When the glass lid of a spin coater is shut, its handle must land on a stop on the deck, so that the glass itself never hits metal.

Datum: deck surface, on the centre line; y is measured forward from the bowl's axis; mm.
- The handle's underside is flat, 41 wide, from y 111.5 to 121.5, and must stop 3.2 above the deck.
- The deck offers a strip from y 110.5 to its front edge at 118, which is rounded by 1.5, with M2 threads at x ±17.5, y 115.5. The heads are 3.8 across and 2 high.
- Two magnets in the handle at x ±9, y 114 work two Hall sensors directly below in the deck. They sit 0.1 deep in pockets of 4.1 diameter, which are open at the handle's underside. The stop lies between them and must not disturb the field.
- A hand may press the lid down with 50 N.
- Solvent is wiped over it daily.
- 300 a year.

The stop sits between magnets and sensors, so it has to be non-magnetic. Stainless steel 304 is, and it also stands up to solvent and years of closing.

It is a bar on a thin foot. The bar is 28 mm long, 4 wide and 3.2 high, which sets the handle's height. Its long top edges have a 1.5 mm radius and leave a flat of 1 × 28 mm. The magnets' pockets lie over 5.3 mm² of it, so 50 N presses on 22.7 mm² with only 2.2 MPa.

The foot is 41 mm long like the handle, 5 wide and 0.8 thick. Its front 1.5 mm overhangs the deck's rounded edge, but the flat that takes the load lies behind that. It is that thin for the sake of the screws: an M2 head on it ends at 2.8 mm, 0.4 below the handle. The bar stops short of the heads by 1.6 mm.

The top is milled on a square bar, which is then turned over and faced to free the part.

The part in build123d (millimetres):

```python
"""Handle rest. The origin lies on the deck under the middle of the foot, 115.5 in front of the bowl's axis; here y runs to the rear."""

from build123d import *

ABOVE = (Align.CENTER, Align.CENTER, Align.MIN)
CLEAR = {2: 2.4, 3: 3.4, 4: 4.5, 5: 5.5}
HANDLE_W = 41
REST_Y, REST_L, REST_W, REST_H, REST_R, REST_FOOT_W, REST_FOOT_T, REST_FOOT_R = -115.5, 28, 4, 3.2, 1.5, 5, 0.8, 1
REST_SCREWS = [(i * 17.5, REST_Y) for i in (-1, 1)]

with BuildPart() as rest:
    with BuildSketch():
        RectangleRounded(HANDLE_W, REST_FOOT_W, REST_FOOT_R)
    extrude(amount=REST_FOOT_T)
    Box(REST_L, REST_W, REST_H, align=ABOVE)
    fillet(rest.edges().filter_by(Axis.X).group_by(Axis.Z)[-1], REST_R)
    with Locations(*[(x, 0, REST_FOOT_T) for x, _ in REST_SCREWS]):
        Hole(CLEAR[2] / 2)

result = rest.part
```
